- Lower body of a small field rover, hung under a flat deck. Two a year.
- Datum: middle of the underside; y lengthwise, z up.
- Deck: underside at z = 86.8, with M4 screws from above at x = ±105, y = -245, -30, 70 and 230.
- Axle tubes: on the line y = 0, z = 29, shoulder 46 mm; 70 mm flanges outside, about 231 apart, each with four M4 screws on a 61 mm circle, 30° off level. A shim, picked at assembly, fills the 0.5 mm or so between each wall and its flange. The gear carrier on the floor, not the hull, positions the tubes.
- Gear carrier: four M4 from below on a 52 mm square.
- Battery 180 x 80 x 60 mm, slid in from the front; its strap takes M4 at (±102, -198), its stops M4 at (0, -245.5) and (0, -150.5).
- Two drivers: M3 at 72 x 78 mm round (±46, 190). End plates: M3 at y = ±255, z = 16.5 and 50.5.
- Cables cross both walls at y = ±60, z = 27.
- Loads: 360 N down in knocks, 11 N m of pitching through the tubes.
- Dust and dew.

Two a year rules out tooling, so the hull is one laser-cut blank of 1.21 mm 5052 with four bends: floor, two walls and two inward lips. The lips stiffen the open top and take the deck's screws in self-clinching nuts. Both ends stay open, so the 180 mm battery slides in from the front.

Bent walls never stand exactly where drawn. The holes for the 46 mm tube shoulders are therefore 47.5 mm, and the carrier keeps command of the gears. Eight clinch nuts round these holes take the flanges. The pitching moment gives each wall 5.5 N m, or about 180 N shared by four screws on the 61 mm circle.

The cable holes are 40 mm, for grommets. Four 8 mm holes in the corners of the floor let water out.

CAD program (CadQuery, mm):

```python
"""Hull."""

import math
import cadquery as cq

PIVOT_Z = 241  # line of the axle tubes; this and every other _Z and _TOP counts from the ground, with the part's underside at HULL_Z
SHEET = 1.21
CLEAR = {2: 2.2, 2.5: 2.9, 3: 3.4, 4: 4.5, 5: 5.5}
CLINCH_HOLE = 5.4
GROMMET_HOLE = 40
PROFILE = 20
FRAME_TOP = 320
DECK_TOP = FRAME_TOP - PROFILE
HULL_W, HULL_L, HULL_Z, HULL_LIP = 230, 524, 212, 18
DECK_Z = DECK_TOP - SHEET
HULL_H = DECK_Z - HULL_Z
LIP_X = 105
DECK_SCREWS, BOX_SCREWS = ([(s * LIP_X, y) for s in (1, -1) for y in ys] for ys in ((-245, -30), (70, 230)))  # a key reaches all of them from above; the last four also hold a box on the deck, and are reached from inside it
LIP_HOLES = DECK_SCREWS + BOX_SCREWS
CROSSING_Y, CROSSING_Z = 60, 239  # cables come in here from an arm that rocks beside each wall; at the end of its swing the bores of its grommet and the hull's still overlap by 7
WINDOW_Z = 245.5
END_NUT_IN, END_NUT_PITCH = 7, 34
DRAIN_D = 8
HULL_DRAINS = (204, 480)
BATTERY, BATTERY_Y = (180, 80, 60), -198
BATTERY_STOP_D = 15
BATTERY_SCREW_X = BATTERY[0] / 2 + 12
DRIVER_AT = [(46, 190), (-46, 190)]
DRIVER_HOLES = (72, 78)
CARRIER_FEET = 52
TUBE_SHOULDER_D, TUBE_FLOAT, TUBE_PCD = 46, 1.5, 61  # the shoulder seats on the carrier and sets the mesh; the holes in wall and flange are so much too large
TUBE_HOLES = [(TUBE_PCD / 2 * math.cos(math.radians(a)), TUBE_PCD / 2 * math.sin(math.radians(a))) for a in (30, 150, 210, 330)]
BATTERY_STOPS = [(0, BATTERY_Y + e * (BATTERY[1] + BATTERY_STOP_D) / 2) for e in (-1, 1)]  # fingers unscrew the front one to draw the pack


def grid(w, l, at=(0, 0)):
    return [(at[0] + i * w / 2, at[1] + j * l / 2) for i in (1, -1) for j in (1, -1)]


DRIVER_SCREWS = [p for at in DRIVER_AT for p in grid(*DRIVER_HOLES, at)]
BATTERY_SCREWS = [(s * BATTERY_SCREW_X, BATTERY_Y) for s in (1, -1)]
END_SCREWS = [(e * (HULL_L / 2 - END_NUT_IN), WINDOW_Z + k * END_NUT_PITCH / 2) for e in (-1, 1) for k in (1, -1)]
FLOOR_HOLES = [(grid(CARRIER_FEET, CARRIER_FEET) + BATTERY_SCREWS, CLEAR[4]), (BATTERY_STOPS, CLINCH_HOLE), (DRIVER_SCREWS, CLEAR[3]), (grid(*HULL_DRAINS), DRAIN_D)]
WALL_HOLES = [([(0, PIVOT_Z)], TUBE_SHOULDER_D + TUBE_FLOAT), ([(y, PIVOT_Z + z) for y, z in TUBE_HOLES], CLINCH_HOLE), ([(e * CROSSING_Y, CROSSING_Z) for e in (1, -1)], GROMMET_HOLE), (END_SCREWS, CLEAR[3])]

lip = HULL_W / 2 - HULL_LIP
inside = (
    cq.Workplane("XY", origin=(0, 0, SHEET))
    .box(HULL_W - 2 * SHEET, HULL_L, HULL_H - 2 * SHEET, centered=(True, True, False))
    .edges("|Y")
    .fillet(SHEET)
)
mouth = cq.Workplane("XY", origin=(0, 0, HULL_H / 2)).box(2 * lip, HULL_L, HULL_H, centered=(True, True, False))
hull = (
    cq.Workplane("XY")
    .box(HULL_W, HULL_L, HULL_H, centered=(True, True, False))
    .edges("|Y")
    .fillet(2 * SHEET)
    .cut(inside)
    .cut(mouth)
)
for points, d in FLOOR_HOLES:
    hull = hull.cut(cq.Workplane("XY").pushPoints(points).circle(d / 2).extrude(SHEET))
for points, d in WALL_HOLES:
    hull = hull.cut(cq.Workplane("YZ", origin=(0, 0, -HULL_Z)).pushPoints(points).circle(d / 2).extrude(HULL_W / 2, both=True))
hull = hull.cut(cq.Workplane("XY", origin=(0, 0, HULL_H)).pushPoints(LIP_HOLES).circle(CLINCH_HOLE / 2).extrude(-SHEET))

result = hull
```
